Both sides of the robot's forearm need a cover: a belt turns under the right one, and cables lie under the left. One design should serve both, turned over about the forearm's long axis. That makes 1,200 a year.

Datum is the forearm's rim, 50 mm from the mid-plane; x is counted from the wrist axis. The rim has a nose of R39 about that axis, is 88 deep from 85 mm behind it, and ends at x −151 with R9 corners. M3 threads are at (−15, ±33) and (−144, 0).

The motor's pulley stands 11.9 mm above the rim on one side, cable ties 11.2 mm on the other. When the arm is folded, the forearm rolls close past the turret, so nothing may lie more than 72 mm from its long axis. Expect knocks from hands and parts, indoors.

The room is tight both ways, so wall and bevel decide this cover. It is moulded in ABS, 2.5 mm thick and 16.5 mm high. The roof's inside lies 14 mm above the rim and clears the pulley by 2.1 mm. The knocks need that gap: a push of 100 N above the pulley bends the roof, which is 54 mm wide, by about 0.6 mm if its edges are held fast, and by about 1.5 mm if they can turn. A roof 1.5 mm lower, with a bevel of 14 mm, would clear the pulley by 0.6 mm, bend by about 0.7 mm even with its edges held fast, and rub on the turning pulley.

A square box of this height would reach √(66.5² + 44²) = 80 mm from the roll axis and hit the turret. A bevel 17 mm wide brings the top corner in to √(66.5² + 27²) = 71.8 mm, and rounding takes off a little more.

The outline and the three screw places mirror about the long axis, so one mould makes both sides. At 1,200 a year that halves the tooling.

The screws sit in notches that open toward the edge, above, below and behind. They press on a 2.5 mm floor at the rim. Everything but the three screw holes, which are only 2.5 mm deep, has draft in one direction, and the mould needs no slides.

The model, in CadQuery:

```python
"""Forearm cover, drawn in its place on the right side.

y = 0 is the forearm's mid-plane, so the rim lies at y = -50 and the roof looks toward -y; x = 0 is the wrist axis, z is up.
"""

import math
import cadquery as cq

SKIN = 2.5
DRAFT = math.tan(math.radians(1.2))
CLEAR = {2.5: 2.9, 3: 3.4, 4: 4.5, 5: 5.5, 10: 11}
NOSE_R = 40
FORE_DEEP = 45
FORE_ROOT = -152
FORE_CORNER = 10
FORE_RIM = 50
FORE_COVER_EDGE, FORE_COVER_TOP, FORE_BEVEL = 55, 66.5, 17  # 2.1 mm clear of the pulley, and narrow enough to roll past the turret with the arm folded
FORE_POSTS = [(-15, 33, 90), (-15, -33, -90), (-144, 0, 180)]  # x, z, the way its notch opens


def side(y):
    """The plane of a side view, with x and z as its coordinates."""
    return cq.Workplane("XZ", origin=(0, y, 0))


def polar(r, angle):
    return cq.Vector(r * math.cos(math.radians(angle)), r * math.sin(math.radians(angle)), 0)


def outline(y, circles, inset=0):
    """Arcs on the circles in the side view at y, joined by their tangents, and moved inward by inset."""
    rounds = [(cq.Vector(cx, cy, 0), r - inset) for cx, cy, r in circles]
    runs = []
    for (a, ra), (b, rb) in zip(rounds, rounds[1:] + rounds[:1]):
        way = b - a
        out = polar(1, math.degrees(math.atan2(way.y, way.x) - math.acos((ra - rb) / way.Length)))
        runs.append((a + out * ra, b + out * rb))
    first = runs[0][0]
    wire = side(y).moveTo(first.x, first.y)
    for (_, end), (onward, _) in zip(runs, runs[1:] + runs[:1]):
        wire = wire.lineTo(end.x, end.y).tangentArcPoint((onward.x, onward.y), relative=False)
    return wire.close().val()


def drafted(circles, start, end, inset=0, slope=DRAFT):
    """An outline drawn from side(start) to side(end), narrowing by the draft."""
    return cq.Solid.makeLoft(
        [outline(start, circles, inset), outline(end, circles, inset + slope * abs(end - start))], True
    )


def bevelled(shape, rim, edge, top, bevel, wall=0):
    """A right-hand cover: an upright edge, a wide bevel and a flat top; with a wall, the room in it."""
    ease = wall * math.tan(math.atan2(top - edge, bevel) / 2)
    drop = wall * math.tan(math.atan2(bevel, top - edge) / 2)
    rows = [(rim, wall), (edge - drop, wall + 2 * DRAFT * (edge - drop - rim)), (top - wall, bevel + ease)]
    body = cq.Workplane(obj=cq.Solid.makeLoft([shape(-y, inset) for y, inset in rows], True))
    return (
        body.edges()
        .filter(lambda e: abs(e.startPoint().y - e.endPoint().y) < 0.01 and e.Center().y < -rim - 1)
        .fillet(5 - wall)
    )


def fore_side(inset=0):
    """The forearm's side outline; the corners at its root stay round however far it is inset."""
    r = max(FORE_CORNER, inset + 4)
    return [
        (0, 0, NOSE_R),
        (-85, FORE_DEEP - 400, 400),
        (FORE_ROOT + r, FORE_DEEP - r, r),
        (FORE_ROOT + r, r - FORE_DEEP, r),
        (-85, 400 - FORE_DEEP, 400),
    ]


def notch(x, y, angle):
    """A screw's recess that opens toward the edge of a cover."""
    mouth = cq.Vector(x, y, 0) + polar(16, angle)
    return [(x, y, 3.8), (mouth.x, mouth.y, 8)]


def fore_cover_bodies():
    rim = DRAFT * FORE_RIM
    sizes = (
        lambda y, inset: outline(y, fore_side(inset + rim), inset + rim),
        FORE_RIM,
        FORE_COVER_EDGE,
        FORE_COVER_TOP,
        FORE_BEVEL,
    )
    outside = bevelled(*sizes)
    room = bevelled(*sizes, SKIN)
    for post in FORE_POSTS:
        outside = outside.cut(
            cq.Workplane(obj=drafted(notch(*post), -FORE_RIM - SKIN, -FORE_COVER_TOP - 1, 0, -2 * DRAFT))
        )
        room = room.cut(cq.Workplane(obj=drafted(notch(*post), -FORE_RIM, -FORE_COVER_TOP, -2, -2 * DRAFT)))
    screws = side(-FORE_RIM).pushPoints([(x, z) for x, z, _ in FORE_POSTS]).circle(CLEAR[3] / 2).extrude(SKIN)
    return outside.cut(screws), room


outside, room = fore_cover_bodies()
result = outside.cut(room)
```
